The knob on our kettle's lid is thin hollow brass, 15.9 mm high, and should turn freely. It is held by a 4 mm copper rivet with a 7 mm head on top, set hard under the lid. The rivet must not crush the knob or pinch it. Design the piece between them.

It stands on the lid's flat crown, which is 0.8 mm copper sheet. The rivet runs up its middle. The knob goes over it, and the holes in the knob will be made to suit; the flat on the knob's underside is only 6 mm across. The knob should stand just clear of the lid, and the rivet's head must keep it on. Expect steam, heat up to boiling point and the pull of lifting a light lid. Yearly need: 1,500.

The rivet's squeeze has to go through this piece and past the knob. So it is a tube slightly longer than the knob needs, with the rivet's head clamped on its top.

It is turned from brass C360, which cuts freely. The bore is 4.1 mm for the 4 mm rivet. The outside is 5.5 mm, which leaves a 0.7 mm wall and lets the 7 mm rivet head stand out 0.75 mm all round to keep the knob on.

At the bottom is a collar, 7 mm across and 1.3 mm high. The knob stands on it and not on the lid, and it is wider than the flat on the knob's underside. The whole piece is 17.5 mm high: 1.3 for the collar, 15.9 for the knob, and 0.3 mm of end play so that the knob turns.

CAD program (FreeCAD, mm):

```python
"""Knob sleeve. It takes the rivet's squeeze, and the knob stands on its collar."""

import math

import FreeCAD as App
import Part
from FreeCAD import Vector

RIVET_PLAY = 0.1
KNOB_PLAY = 0.3
KNOB_BOWL, KNOB_CAP_H = [3, (2, 30), (11.5, 60)], 5.7
SLEEVE_D, COLLAR = 5.5, (7, 1.3)
KNOB_RIVET_D = 4


def rise(moves):
    """The height gained by a chain of tangent lines and arcs that starts level."""
    z, heading = 0, 0
    for move in moves:
        if isinstance(move, tuple):
            radius, turn = move
            z += radius * (math.cos(math.radians(heading)) - math.cos(math.radians(heading + turn)))
            heading += turn
        else:
            z += move * math.sin(math.radians(heading))
    return z


KNOB_SEAM_Z = rise(KNOB_BOWL)
KNOB_H = KNOB_SEAM_Z + KNOB_CAP_H
SLEEVE_H = round(COLLAR[1] + KNOB_H + KNOB_PLAY, 1)

collar = Part.makeCylinder(COLLAR[0] / 2, COLLAR[1])
tube = Part.makeCylinder(SLEEVE_D / 2, SLEEVE_H)
bore = Part.makeCylinder((KNOB_RIVET_D + RIVET_PLAY) / 2, SLEEVE_H + 2, Vector(0, 0, -1))
sleeve = collar.fuse(tube).cut(bore).removeSplitter()

result = sleeve
Part.show(result)
```
